- Upper shell of a floor robot's rear drawer: at least 350 ml of dust and 200 ml of water, kept apart, levels visible, rinsed by hand.
- Datum: floor under the robot's middle; x forward, y left.
- Bay: x below −55.1 (−49.5 above the inlet, within y ±28.5), y ±109.9, rails above at z 68.2. The rear follows the robot's side, radius 159 to 157.
- Floor part: welded on at z 20, inside face at z 15.
- Air inlet: 43 × 18 mm, front, centre z 39.
- Filter: hangs 11 mm deep through x −116 to −63, y −24 to 82, from z 58. Its lid turns on 4 mm pins at x −120.6, z 63.5, and its clasp catches a nib in the middle of the front, z 56.
- Dock: port 58 mm wide, z 20 to 39, shut by a 2 mm rubber flap; contacts 24 × 6 mm at z 57, 71 mm apart.
- Latch bolt: 6 × 14 mm at x −138, moves 2.5 mm down.
- Filler 16 mm at (−85, −75); pump at (−108, −50), top at z 51.
- Plug: 17 mm wide at the front, y −48, z 64.
- Contents 0.35 kg; 120,000 a year.

Visible levels and hand rinsing call for a clear, tough plastic: smoked polycarbonate with 3 mm walls. The shell is moulded open at the bottom. One slide forms the rear wall, another the inlet.

A wall at y −34 parts water from dust. The tank is about 77 × 71 × 50 mm, 273 ml, or some 240 after pump and fittings. The dust side has about 12,000 mm² × 40 mm, and roughly 400 ml remain beside port shaft and filter.

The filter's deck is sunk to z 58, so its lid stays within the roof. The bolt runs in a closed well, and a shaft round the port keeps the wires out of the dust. They continue in a 1.5 mm groove on the roof.

A step 1.6 mm wide along rim and tank wall takes the floor's tongue, and this weld seals the tank. It does not seal the dust room: the port cuts 58 mm out of the rear rim, and there the shaft's 2 mm wall only butts on the floor's, unwelded over some 75 mm. A ridge 0.3 mm high on the floor's wall, like the one on the tongue, would not weld: under the port's window the shaft's wall is a sill only 2.2 mm high and 50 mm long, and some 4 N bend it up by 0.3 mm (2300 MPa, ends held). So a bead of neutral-cure silicone, 3 mm wide, seals this joint from the dust side; it is an alkoxy grade, as oxime ones can crack polycarbonate. It is laid after welding, with a needle slanted at 45° through the filter's hole, before the lid goes on. The front corners have a 2 mm radius to enter the bay.

The model, in build123d:

```python
"""Bin."""

import math
from build123d import *

WALL, STOUT, DRAFT, PLAY = 2, 3, 0.6, 0.2  # STOUT: the walls that take knocks
COVE = STOUT / 2  # inside corners of walls are rounded with half the wall
SMALL = 2.2
SCREW = 2.6
PILOT = 0.8
BOSS = 5.6
FOOT_R, FOOT_Z, SHOULDER_R, SHOULDER_Z = 159, 17, 157, 70.7  # the side leans in between these
FLOOR_Z = 12
DUCT_HALF = 21.5
INLET_Z = (30, 48)
BIN_X = -55.5
BIN_HALF = 109.6
BIN_Z = (20, 68)
BIN_CORNER = 2  # its edges clear the rounded corners of its bay
BIN_GROOVES, CONTACT_ANGLE, CONTACT_Z, CONTACT_SIZE, CONTACT_R = (65, 58, 50, 47, 25), 167, 57, (24, 6, 1), 158.4
PORT_HALF, PORT_TOP, PORT_X, LATCH_HALF, LATCH_POCKET = 29, 39, -146, 14, (44, 62)
LATCH_X = -138
BOLT = (6, 14)
LATCH_FLOOR = 36
POCKET_X = -140.5
CONTACT_WIRE_Y = 28
WIRE_WAY = ((-149.1, -27), (-136, -45), (-96, -45), (-62, -45))
WIRE_DEPTH = 1.5
PORT_LEAN, WELD, TONGUE = 3.6, 0.3, 1.5  # the bin is drawn before its weld, which melts the ridge on the tongue and sinks it by WELD
TANK_Y = -34
FILTER_Z = 58
FILTER_HOLE = (-116, -63, -24, 82)
LID_HINGE = (-120.6, 63.5)
LID_OPEN = 105
LID_SIDES = (-30, 88)
LID_PIN_D = 4
CLASP_X = (-54.8, -53.6)
CLASP_Z = 55.7
BAFFLES = ((-112, -64, -96, -94), (-123, -121, -87, -56))  # water and air pass their ends
FILL_AT, FILL_D, SCOOP_X, PUMP_AT, PUMP_HEIGHT, BIN_PLUG, PLUG_HALF = (-85, -75), 16, -107, (-108, -50), 36, (-48, 64), 8.5


def outline(*steps):
    """A face through points; a pair of points is an arc through the first to the second."""
    edges, at = [], steps[0]
    for step in (*steps[1:], steps[0]):
        arc = isinstance(step[0], (tuple, Vector))
        end = step[1] if arc else step
        if (Vector(end) - Vector(at)).length > 1e-6:
            edges.append(Edge.make_three_point_arc(at, *step) if arc else Edge.make_line(at, end))
        at = end
    face = Face(Wire(edges))
    return face if face.normal_at().Z > 0 else -face


def rect(x0, x1, y0, y1, r=0):
    face = outline((x0, y0), (x1, y0), (x1, y1), (x0, y1))
    return face.fillet_2d(r, face.vertices()) if r else face


def centred(size, r=2):
    return rect(-size[0] / 2, size[0] / 2, -size[1] / 2, size[1] / 2, r)


def disc(x, y, d):
    return Face(Wire.make_circle(d / 2, Plane((x, y, 0))))


def polar(r, angle, about=(0, 0)):
    return (about[0] + r * math.cos(math.radians(angle)), about[1] + r * math.sin(math.radians(angle)))


def hull(*circles):
    """The outline of a band round circles (x, y, r) that follow each other anticlockwise."""
    leaves = [math.degrees(math.atan2(b[1] - a[1], b[0] - a[0]) - math.acos((a[2] - b[2]) / math.dist(a[:2], b[:2]))) for a, b in zip(circles, (*circles[1:], circles[0]))]
    steps = []
    for k, circle in enumerate(circles):
        start, sweep = leaves[k - 1], (leaves[k] - leaves[k - 1]) % 360
        steps += [polar(circle[2], start, circle), (polar(circle[2], start + sweep / 2, circle), polar(circle[2], start + sweep, circle))]
    return outline(*steps)


def oval(x, y, length, width):
    return hull((x - (length - width) / 2, y, width / 2), (x + (length - width) / 2, y, width / 2))


INSIDE, OUTSIDE = -1, 1


def prism(face, z0, z1, draft=DRAFT):
    """The sketch extruded from z0 to z1, narrowing on the way by the draft."""
    solid = Solid.extrude(Pos(0, 0, z0) * face, (0, 0, z1 - z0))
    sides = [side for side in solid.faces() if abs(side.normal_at().Z) < 0.5]
    return solid.draft(sides, Plane((0, 0, z0), z_dir=(0, 0, z1 - z0)), draft) if draft else solid


def block(x0, x1, y0, y1, z0, z1, r=0, draft=DRAFT):
    return prism(rect(x0, x1, y0, y1, r), z0, z1, draft)


def slab(x0, x1, y0, y1, z0, z1, r=0):
    return block(x0, x1, y0, y1, z0, z1, r, 0)


def taper(length, draft=DRAFT):
    return abs(length) * math.tan(math.radians(draft))


def post(x, y, d, z0, z1, draft=DRAFT):
    foot = Plane((x, y, z0), x_dir=(1, 0, 0), z_dir=(0, 0, z1 - z0))
    return Solid.make_cone(d / 2, d / 2 - taper(z1 - z0, draft), abs(z1 - z0), foot) if draft else Solid.make_cylinder(d / 2, abs(z1 - z0), foot)


def rod(x, y, d, z0, z1):
    return post(x, y, d, z0, z1, 0)


def boss(x, y, root, top, d=BOSS):
    return post(x, y, d, top, root, -DRAFT)


def pilot(x, y, mouth, end, screw=SCREW):
    return post(x, y, PILOT * screw, mouth, end)


def turned(*profile, angles=(0, 360)):
    """The profile (r, z) revolved about z."""
    return Solid.revolve(Rot(0, 0, angles[0]) * (Plane.XZ * outline(*profile)), angles[1] - angles[0], Axis.Z)


def across(face, y0, y1):
    """A sketch (x, z) extruded along y."""
    return Plane.XZ * prism(face, -y0, -y1, 0)


def common(first, second):
    return first.intersect(second).solids()[0]


def both(*solids):
    """The features and their mirror images on the other side of the robot."""
    return [*solids, *(solid.mirror(Plane.XZ) for solid in solids)]


def join(*solids):
    add(list(solids))


def cut(*solids):
    add(list(solids), mode=Mode.SUBTRACT)


def corners(solid, way=INSIDE):
    """The edges at which two faces of the solid meet in an inside corner, or in an outside one."""
    faces = {}
    for face in solid.faces():
        for edge in face.edges():
            faces.setdefault(edge, []).append((face.normal_at(edge @ 0.5), edge % 0.5))
    return ShapeList(edge for edge, sides in faces.items() if len(sides) == 2 and way * sides[0][0].cross(sides[1][0]).dot(sides[0][1]) > 0.5)


def level(edges, z):
    """Those of the edges that lie flat at the height z."""
    return ShapeList(edge for edge in edges if all(abs((edge @ t).Z - z) < 0.01 for t in (0, 0.5, 1)))


def eased(solid, r, mouth):
    """The solid with all its edges rounded but those at the height mouth."""
    edges = corners(solid, OUTSIDE)
    return solid.fillet(r, edges - level(edges, mouth))


def footed(solid, r, z, way=1):
    """The solid with a fillet round its foot, where it stands on a floor at the height z, or hangs from it (way -1)."""
    floor = slab(-200, 200, -200, 200, z, z - 20 * way)
    standing = floor.fuse(solid).solid()
    return standing.fillet(r, level(corners(standing), z)).cut(floor).solid()


def side_r(z):
    return FOOT_R + (SHOULDER_R - FOOT_R) * (z - FOOT_Z) / (SHOULDER_Z - FOOT_Z)


def side_cone(inset, z0=FOOT_Z, z1=SHOULDER_Z):
    """All that lies further in than inset from the robot's side."""
    return turned((0, z0), (side_r(z0) - inset, z0), (side_r(z1) - inset, z1), (0, z1))


def radial(angle, r=0, z=0):
    return Rot(0, 0, angle) * Pos(r, 0, z)


def bin_form(inset, top):
    return common(side_cone(inset, BIN_Z[0], top), block(-200, BIN_X - inset, inset - BIN_HALF, BIN_HALF - inset, BIN_Z[0], top))


def front_corners(solid):
    """The two upright edges of the bin that go first into its bay."""
    return corners(solid, OUTSIDE).filter_by(lambda edge: abs((edge % 0.5).Z) > 0.9 and edge.center().X > BIN_X - 1)


def weld_line(half, z0, z1, draft=DRAFT, r=0):
    """A band along the bin's rim and the tank's wall, so wide on each side of the weld; r rounds its inside corners."""
    plan = lambda inset, y0=-BIN_HALF, y1=BIN_HALF: (disc(0, 0, 2 * (side_r(BIN_Z[0]) - inset)) & rect(-200, BIN_X - inset, max(y0, inset - BIN_HALF), min(y1, BIN_HALF - inset))).faces()[0]
    rim, wall = STOUT - TONGUE / 2, TANK_Y + STOUT / 2 - TONGUE / 2
    rooms = plan(rim + half, y0=wall + half), plan(rim + half, y1=wall - half)
    return prism(plan(rim - half), z0, z1, draft).cut(*[prism(room.fillet_2d(r, room.vertices()) if r else room, z0, z1, -draft) for room in rooms])


def bin_walls(root, edge):
    """The tank's wall, and the dry shaft round the emptying port."""
    return [block(*sides, edge, root, draft=-DRAFT) for sides in ((-170, BIN_X, TANK_Y - STOUT / 2, TANK_Y + STOUT / 2), (PORT_X, PORT_X + WALL, TANK_Y, -TANK_Y), (-170, PORT_X + WALL, -TANK_Y - 1, 1 - TANK_Y))]


def bin_rear_windows():
    """The emptying port, the latch's pocket, and the holes for the contacts' wires."""
    return [Plane.YZ * part for part in (slab(-PORT_HALF, PORT_HALF, BIN_Z[0], PORT_TOP, -170, PORT_X - 3), slab(4 - PORT_HALF, PORT_HALF - 4, BIN_Z[0] + 2.5, PORT_TOP - 5, -170, PORT_X + 3, 2),
                                         block(-LATCH_HALF, LATCH_HALF, *LATCH_POCKET, -160, POCKET_X), *[post(s * CONTACT_WIRE_Y, CONTACT_Z, 2.2, -162, -150) for s in (1, -1)])]


def bin_inlet():
    return Plane.YZ * slab(-DUCT_HALF, DUCT_HALF, *INLET_Z, BIN_X - STOUT - 1.1, BIN_X + 40, 2)


def bolt_form(grow, end):
    """The latch's bolt below the bin's top, or the well that guides it."""
    return block(LATCH_X - BOLT[0] / 2 - grow, LATCH_X + BOLT[0] / 2 + grow, -BOLT[1] / 2 - grow, BOLT[1] / 2 + grow, BIN_Z[1], end)


LID_BAY_X = LID_HINGE[0] - (BIN_Z[1] - LID_HINGE[1]) * math.tan(math.radians(LID_OPEN / 2))  # the open lid leans on this edge
LID_BEARING = LID_PIN_D / 2 + 1.9  # from the hinge to the outside of its bearings and to their screws
LID_WASHERS, LID_WASHER_Z = [(LID_HINGE[0] + LID_BEARING, y + math.copysign(3.8, y)) for y in LID_SIDES], LID_HINGE[1] + LID_PIN_D / 2 + PLAY

(low, top), (bay_right, bay_left), (hinge_x, hinge_z), (plug_y, plug_z) = BIN_Z, LID_SIDES, LID_HINGE, BIN_PLUG
core, slot, flap_root = bin_form(1, top - 1), LID_PIN_D / 2 + 0.15, PORT_TOP - 4
land = PORT_X - taper(flap_root - low) - taper(4, PORT_LEAN)
with BuildPart() as shell:
    join(bin_form(0, top))
    fillet(front_corners(shell.part), BIN_CORNER)
    # Tank, dust space and the port's shaft, parted by walls, under the sunken deck for the filter
    rooms = bin_form(STOUT, top - STOUT).cut(*bin_walls(top, low), block(LID_BAY_X - WALL, 0, TANK_Y, bay_left + STOUT, top, FILTER_Z - STOUT))
    cut(*[eased(room, COVE, low) for room in rooms.solids()])
    # The tank's baffles, the lid's bearings, and the leaning land that preloads the port's flap
    join(*[common(part, core) for part in (*[footed(block(*sides, low + 2, top - STOUT, draft=-DRAFT), WALL / 2, top - STOUT, -1) for sides in BAFFLES],
                                           *[part for x, y in LID_WASHERS for part in (block(hinge_x - LID_BEARING, x + 5.7, y - 5.7, y + 5.7, top, LID_WASHER_Z - WALL), block(hinge_x - LID_BEARING + 0.1, x, y - 2.4, y + 2.4, top, hinge_z - LID_BEARING),
                                                                                       boss(x, y, top, FILTER_Z - 1.5, 5))],
                                           across(outline((PORT_X + 1, flap_root), (PORT_X - taper(flap_root - low), flap_root), (land, PORT_TOP), (land - taper(top - PORT_TOP), top), (PORT_X + 1, top)), TANK_Y, -TANK_Y))])
    # Boxes round the latch, its bolt, the filler, its finger scoop and the plug; the post that keeps the pump in its cradle and stays clear of it as the weld sinks
    join(*[common(part, core) for part in (block(-170, POCKET_X + WALL, -LATCH_HALF - WALL, LATCH_HALF + WALL, top, LATCH_POCKET[0] - WALL),
                                           block(PORT_X + 1, LATCH_X + BOLT[0] / 2 + WALL, -BOLT[1] / 2 - WALL, BOLT[1] / 2 + WALL, top, LATCH_FLOOR - 1.8),
                                           post(*FILL_AT, FILL_D + 16, top, top - 4.5), prism(oval(SCOOP_X, FILL_AT[1], 24, 20), top, top - 9),
                                           block(BIN_X - 11, 0, plug_y - PLUG_HALF - 2.3, TANK_Y, top, plug_z - 4), boss(*PUMP_AT, top, FLOOR_Z + STOUT + PUMP_HEIGHT + WELD + PLAY, 3))])
    bay = block(LID_BAY_X, 0, bay_right, bay_left, top, FILTER_Z)
    cut(bay.fillet(STOUT / 4, level(bay.edges(), FILTER_Z)), slab(*FILTER_HOLE, FILTER_Z - 3, FILTER_Z, 2), bin_inlet(),
        rod(*FILL_AT, FILL_D + 12, top - 2.5, top), rod(*FILL_AT, FILL_D, top - 5, top), prism(oval(SCOOP_X, FILL_AT[1], 20, 16), top, top - 7), slab(SCOOP_X, FILL_AT[0], FILL_AT[1] - 6, FILL_AT[1] + 6, top - 2.5, top),
        bolt_form(0.15, LATCH_FLOOR), block(-152.5, LATCH_X - BOLT[0] / 2 - 2.3, 1 - LATCH_HALF, LATCH_HALF - 1, top, LATCH_POCKET[1] - 1))  # a finger pulls the bin by the bar behind this slot
    # The lid's bearings, and the nib that its clasp catches
    bearing = outline((hinge_x - slot, top), (hinge_x - slot, hinge_z), ((hinge_x, hinge_z - slot), (hinge_x + slot, hinge_z)), (hinge_x + slot, top))
    cut(across(bearing, bay_right - 4.3, bay_left + 4.3), *[hole for x, y in LID_WASHERS for hole in (slab(hinge_x - slot, x + 3.9, y - 3.9, y + 3.9, LID_WASHER_Z, top), pilot(x, y, LID_WASHER_Z, FILTER_Z + 0.3, SMALL))])
    join(across(outline((BIN_X - 0.7, CLASP_Z - 0.6), (CLASP_X[0] + 0.7, CLASP_Z + 0.35), (CLASP_X[0] + 0.7, CLASP_Z + 0.7), (BIN_X - 0.7, FILTER_Z)), -3, 3))
    # The wires stay dry: they rise in the port's shaft and lie in a groove to the plug's pocket; the pump's pair is potted in the roof
    cut(*[prism(hull((*a, 4), (*b, 4)), top - WIRE_DEPTH, top, 0) for a, b in zip(WIRE_WAY[:2], WIRE_WAY[1::2])], rod(*WIRE_WAY[0], 4, top - STOUT, top), rod(*WIRE_WAY[2], 3, top - STOUT, top),
        block(BIN_X - 9, 0, plug_y - PLUG_HALF - 0.15, plug_y + PLUG_HALF + 0.15, top, plug_z - 2), block(BIN_X - 9, BIN_X - WALL, plug_y + PLUG_HALF + WALL, bay_right - WALL - 0.3, top, FILTER_Z + 4))
    # The contacts' pads, and the grooves that run up to them
    y = polar(CONTACT_R, CONTACT_ANGLE)[1]
    pad = common(Plane.YZ * prism(Pos(y, CONTACT_Z) * centred((CONTACT_SIZE[0] + 3, CONTACT_SIZE[1] + 3.4), 4.4), -145, -165, 3), radial(CONTACT_ANGLE) * slab(0, CONTACT_R, -40, 40, 40, 70))
    join(*both(pad.cut(side_cone(1.4))))
    ends = lambda z: 168.5 if z < PORT_TOP else 160.5 if abs(z - CONTACT_Z) < CONTACT_SIZE[1] else 173.5
    cut(*both(*[turned((side_r(z) - 0.5, z - 0.4), (170, z - 0.4), (170, z + 0.4), (side_r(z) - 0.5, z + 0.4), angles=(130, ends(z))) for z in BIN_GROOVES]))
    # The weld runs along rim and tank wall; a silicone bead seals the shaft's walls on the floor's
    cut(*bin_rear_windows(), weld_line(TONGUE / 2 + 0.1, low, low + TONGUE + WELD, 0, COVE), slab(-200, 0, -200, 200, 0, low + WELD))

result = shell.part
```
